A brake-release pedal on a survey cart has a 12 mm square steel stem that slides 15 mm up and down through a cross member. It needs guiding above and below. Both places should take one part.

From the stem's axis:
- Two M5 through-screws stand 21 mm to each side and clamp both guides.
- The lower guide lies against the cross member, which reaches 20 mm fore and aft. The upper one lies on a block 60 × 30 with a 20 mm hole for the stem.
- At each guide a Bowden cable ends, parallel to the stem. Its 5 mm sheath comes past the cross member or block and has a 6 mm ferrule; the 1.6 mm wire goes on. Above, it stays parallel to the stem; below, it leans in to the stem's flank, 23 mm aside over the 91 mm from the ferrule.
- The return spring, 26 mm across, stands on the upper guide.

At full stroke a 20 mm collar on the stem lands on the upper guide with a foot's 700 N. Grit and water get in, and nobody will grease it. Ten a year.

Acetal slides on steel without grease and doesn't corrode, so the guide is an 8 mm acetal plate, laser-cut and then drilled. Its square hole is 12.3 mm, which leaves 0.15 mm a side.

The body is 60 mm wide, to take the screws, and reaches 18 mm on the plain side, which carries the spring's 13 mm radius. On the other side a tongue 18 mm wide holds the cable end, 29 mm from the stem. The sheath's flank is then 6.5 mm clear of the cross member.

The ferrule sits in a seat 6 mm across and 4 mm deep. The drill's point is left at the bottom, where it centres the 4 mm hole that passes only the wire. The seat faces the cross member, so turning the part over suits the other place.

For the lower wire a 3 mm hole would be too tight. Over the 4 mm below the ferrule the wire moves 4 × 23 / 91 = 1.0 mm aside, so its flank stands 1.8 mm off the hole's axis, and a 3 mm hole ends at 1.5 mm. The wire would rub on the edge at every stroke. The 4 mm hole ends at 2.0 mm, which leaves the wire 0.2 mm, and still stops the 6 mm ferrule.

Under the foot, the collar tries to punch through over the block's 20 mm hole: 700 / (π × 20 × 8) = 1.4 MPa.

The part in OpenSCAD (millimetres):

```openscad
// Pedal guide.

$fn = 96;

PLATE_T = 8;
PEDAL_STEM = 12;
PEDAL_SCREW_X = 21;
PEDAL_ANCHOR_Y = 29;
PEDAL_SQUARE = PEDAL_STEM + 0.3;  // the square hole that the stem slides in
WIRE_WAY_D = 4;  // the lower wire leans 1 mm aside in it
FERRULE_SEAT_D = 6;
FERRULE_IN = 4;
CLEAR_5 = 5.5;
eps = 0.01;

module slab(x0, x1, y0, y1, radius) {
    translate([x0 + radius, y0 + radius])
        offset(r = radius)
            square([x1 - x0 - 2 * radius, y1 - y0 - 2 * radius]);
}

module outline() {
    difference() {
        union() {
            slab(-30, 30, -18, PEDAL_ANCHOR_Y - 1, 4);
            slab(-9, 9, 0, PEDAL_ANCHOR_Y + 9, 4);
        }
        square(PEDAL_SQUARE, center = true);
        for (x = [-PEDAL_SCREW_X, PEDAL_SCREW_X])
            translate([x, 0]) circle(d = CLEAR_5);
        translate([0, PEDAL_ANCHOR_Y]) circle(d = WIRE_WAY_D);
    }
}

// stops the Bowden sheath's ferrule; only the wire passes
module ferrule_seat() {
    rotate_extrude()
        polygon([
            [0, -FERRULE_IN - 0.3 * FERRULE_SEAT_D],
            [FERRULE_SEAT_D / 2, -FERRULE_IN],
            [FERRULE_SEAT_D / 2, eps],
            [0, eps]
        ]);
}

// its seat faces the cross member
difference() {
    linear_extrude(height = PLATE_T) outline();
    translate([0, PEDAL_ANCHOR_Y, PLATE_T]) ferrule_seat();
}
```
